- The outer cross bar of a sliding solar stage. It joins the stage's two side rails and carries a rope pulley.
- Datum: the bar's middle, at its top outer edge.
- Side rails face each other 542 apart. Each brings one M3 screw, 3.5 in from the outer edge and 3.25 down.
- A laminate 2.5 thick ends on the bar and is bonded to it, flush with the top.
- Under the bar, each on an M3 screw from below: a pulley 238.5 to the left of the middle, seen from the outer side, and a stop disc of 12 at the middle, both 3.5 in from the outer edge.
- A rubber wiper sticks on the outer face and needs about 6 of height.
- The rope turns back round the pulley with 150 N in each run, so it pulls inward with 300 N.
- Another stage slides close below: at most 7 high.
- Outdoors; 100 a year.

The bar needs a step for the laminate along its whole length, so it is a 6063 extrusion. The solid part is 7 mm wide and 6.5 high. From it a ledge 1.8 mm thick reaches 5 mm under the laminate, 2.5 mm down, so the top stays flush.

The slim bar would bend under the pulley's 300 N if it stood alone. Bonded along the ledge, it passes the pull into the laminate, which is very stiff in its own plane. Over about 2,500 mm² of glue that is 0.12 MPa on average. But the pulley sits only 32.5 mm from one end, so the glue there carries far more: about 1 MPa if the last 65 mm of the ledge, some 300 mm², take the whole pull. The glue must bear that.

Each end has an M3 thread 9 mm long on the solid part's centre. The pulley's and the stop's threads go right through the height, 6.5 mm or two diameters of grip. At 238.5 mm the pulley's thread is well clear of the end hole, which stops at 260.

The flat outer face takes the wiper. The bar is sawn, drilled, tapped and painted.

The model, in build123d:

```python
"""Cord bar."""

from collections import namedtuple
from build123d import *

Bore = namedtuple("Bore", "at along d depth tap sink ream flat", defaults=(0, 0, False, False))  # tap: length of thread; sink: countersink across
X = Vector(1, 0, 0)
SIDES = (1, -1)
PITCH = {2: 0.4, 3: 0.5, 4: 0.7, 5: 0.8, 6: 1, 12: 1.75}
LAMINATE_T = 2.5
BAR = (12, 6.5)
BAR_REBATE = 5
FRAME_BULB_U = (271, 276)
RETURN_U = 246
PULLEY = (17, 3, 15, 8)


def outline(points):
    """A polygon; a third number rounds that corner."""
    with BuildSketch(mode=Mode.PRIVATE) as sketch:
        turn = sum(a[0] * b[1] - b[0] * a[1] for a, b in zip(points, [*points[1:], points[0]]))
        Polygon(*[p[:2] for p in (points if turn > 0 else points[::-1])], align=None)
        for r in sorted({p[2] for p in points if len(p) > 2 and p[2]}):
            fillet([sketch.vertices().sort_by_distance((*p[:2], 0))[0] for p in points if p[2:] == (r,)], r)
    return sketch.sketch


def drill(bores):
    """Drills each hole; a tapped one is drawn at its major diameter."""
    tools = []
    for b in bores:
        mouth = Plane(b.at, z_dir=b.along)
        tools.append(Solid.make_cylinder(b.d / 2, b.tap or b.depth, mouth))
        if b.tap:
            tools.append(Solid.make_cylinder(tap_drill(b.d) / 2, b.depth, mouth))
        if b.sink:
            tools.append(Solid.make_cone(b.sink / 2, b.d / 2, (b.sink - b.d) / 2, mouth))
    add(tools, mode=Mode.SUBTRACT)


def tap_drill(d):
    return d - PITCH[d]


def along_x(section, xs, mode=Mode.ADD):
    """Extrudes a (y, z) section between two values of x."""
    extrude(Plane.YZ.offset(xs[0]) * section, xs[1] - xs[0], dir=X, mode=mode)


BAR_PORT = ((BAR[0] - BAR_REBATE) / 2, -BAR[1] / 2)


def bar_section():
    """Its outer edge on y = 0 and its top on z = 0; the laminate lies in the rebate."""
    ledge = BAR[0] - BAR_REBATE
    return outline([(0, 0), (ledge, 0), (ledge, -LAMINATE_T), (BAR[0], -LAMINATE_T), (BAR[0], -LAMINATE_T - 1.8), (ledge, -LAMINATE_T - 1.8), (ledge, -BAR[1]), (0, -BAR[1])])


def bar_holes(half, taps):
    ends = [Bore((s * half, *BAR_PORT), (-s, 0, 0), 3, 11, 9) for s in SIDES]
    return ends + [Bore((u, BAR_PORT[0], 0), (0, 0, -1), 3, BAR[1] + 2, BAR[1] + 1) for u in taps]


TIP_PULLEY_U = RETURN_U - PULLEY[2] / 2
CORD_BAR_TAPS = (-TIP_PULLEY_U, 0)
half = FRAME_BULB_U[0]
taps = CORD_BAR_TAPS

with BuildPart() as bar:
    along_x(bar_section(), (-half, half))
    drill(bar_holes(half, taps))

result = bar.part
```
